A 10 g camera, 20 mm wide, must tilt by hand from level to 45 degrees up, stay put in a 25 g crash, which asks for about 0.01 N m, and be kept from the frame's vibration. This part sits between its right side and a metal cheek whose inner face is 1 mm from the camera; the cheek's 1.2 mm web has an opening that is 2.4 mm larger all round than the sector swept by the axes of two screws, the upper one a fixed pivot and the lower one 6 mm below it, swinging 45 degrees forward. Both are M2 x 4, driven from outside into camera holes 2 mm deep, and pilots undo them often; 2,000 a year.

One soft piece can be bearing, brake, stop and damper, so I mould it in silicone.

A flange 1 mm thick fills the gap between camera and cheek. It overlaps the opening by 1 mm all round and seats against the cheek. The body behind it is 2 mm thick and 0.3 mm oversize all round, so it holds in the web by squeeze; a 0.5 mm chamfer starts it.

The upper screw turns in a 1.7 mm bore. The lower one runs in a curved slot of the same width, on a 6 mm radius, and the ends of the slot stop the tilt at 0 and 45 degrees. Both grip the 2 mm shanks.

The total thickness is 3 mm, so a 4 mm screw enters the camera by 1 mm when its head touches. Tightened until the silicone gives by a fifth, it enters by 1.6 mm, short of the bottom at 2 mm. I estimate the friction at 0.06 N m, still to be tested.

CAD program (FreeCAD, mm):

```python
"""Right insert. Silicone damper: pivot hole above, tilt slot below, and a flange that sets the camera's 20 mm.

X runs to the right from the camera's middle, Y forward and Z up. The origin lies midway between the frame's four motors, on top of its bottom plate: behind and below the pivot.
"""

import math

import FreeCAD as App
import Part
from FreeCAD import Vector

SQUEEZE = 0.3  # interference of TPU and silicone that is pushed in by hand
M2 = 2
CHEEK_X = 11
CAMERA_W, CAMERA_HOLES, TILT = 20, 6, 45
PIVOT = Vector(0, 42, 15.5)  # y and z of the upper screw, from that origin
INSERT_RIM, INSERT_FLANGE, INSERT_LEAD_IN = 2.4, 3.4, 0.5
INSERT_BORE = M2 - SQUEEZE  # the silicone grips the screws
INSERT_T = 3  # a screw is 1 into the camera when its head touches, and 1.6 when it has squeezed the silicone by a fifth
INSERT_FACE_X = CAMERA_W / 2 + INSERT_T


def polar(centre, radius, angle):
    """The point at an angle from +Y towards +Z round a centre."""
    a = math.radians(angle)
    return centre + Vector(0, radius * math.cos(a), radius * math.sin(a))


def arc(centre, radius, start, end):
    """An arc in the YZ plane."""
    points = [polar(centre, radius, a) for a in (start, (start + end) / 2, end)]
    return Part.Arc(*points).toShape()


# The ends of the lower camera screw's path
LEVEL = polar(PIVOT, CAMERA_HOLES, -90)
TILTED = polar(PIVOT, CAMERA_HOLES, TILT - 90)


def tilt_sector(rim):
    """The sector that the axes of the two camera screws sweep, with a rim round it."""
    return Part.Face(Part.Wire([
        arc(PIVOT, CAMERA_HOLES + rim, -90, TILT - 90),
        arc(TILTED, rim, TILT - 90, TILT),
        Part.makeLine(polar(TILTED, rim, TILT), polar(PIVOT, rim, TILT)),
        arc(PIVOT, rim, TILT, 180),
        Part.makeLine(polar(PIVOT, rim, 180), polar(LEVEL, rim, 180)),
        arc(LEVEL, rim, 180, 270),
    ]))


def tilt_slot(width):
    """The slot along the path of the lower camera screw."""
    r = width / 2
    return Part.Face(Part.Wire([
        arc(PIVOT, CAMERA_HOLES + r, -90, TILT - 90),
        arc(TILTED, r, TILT - 90, TILT + 90),
        arc(PIVOT, CAMERA_HOLES - r, TILT - 90, -90),
        arc(LEVEL, r, 90, 270),
    ]))


flange = tilt_sector(INSERT_FLANGE).extrude(Vector(CHEEK_X - CAMERA_W / 2, 0, 0))
flange.translate(Vector(CAMERA_W / 2, 0, 0))

plug = tilt_sector(INSERT_RIM + SQUEEZE).extrude(Vector(INSERT_FACE_X - CHEEK_X, 0, 0))
plug.translate(Vector(CHEEK_X, 0, 0))
face_edges = [e for e in plug.Edges if abs(e.CenterOfMass.x - INSERT_FACE_X) < 1e-4]
plug = plug.makeChamfer(INSERT_LEAD_IN, face_edges)

slot = tilt_slot(INSERT_BORE).extrude(Vector(INSERT_FACE_X, 0, 0))
hole = Part.makeCylinder(INSERT_BORE / 2, INSERT_FACE_X, PIVOT, Vector(1, 0, 0))

result = flange.fuse(plug).removeSplitter().cut(slot).cut(hole)
Part.show(result)
```
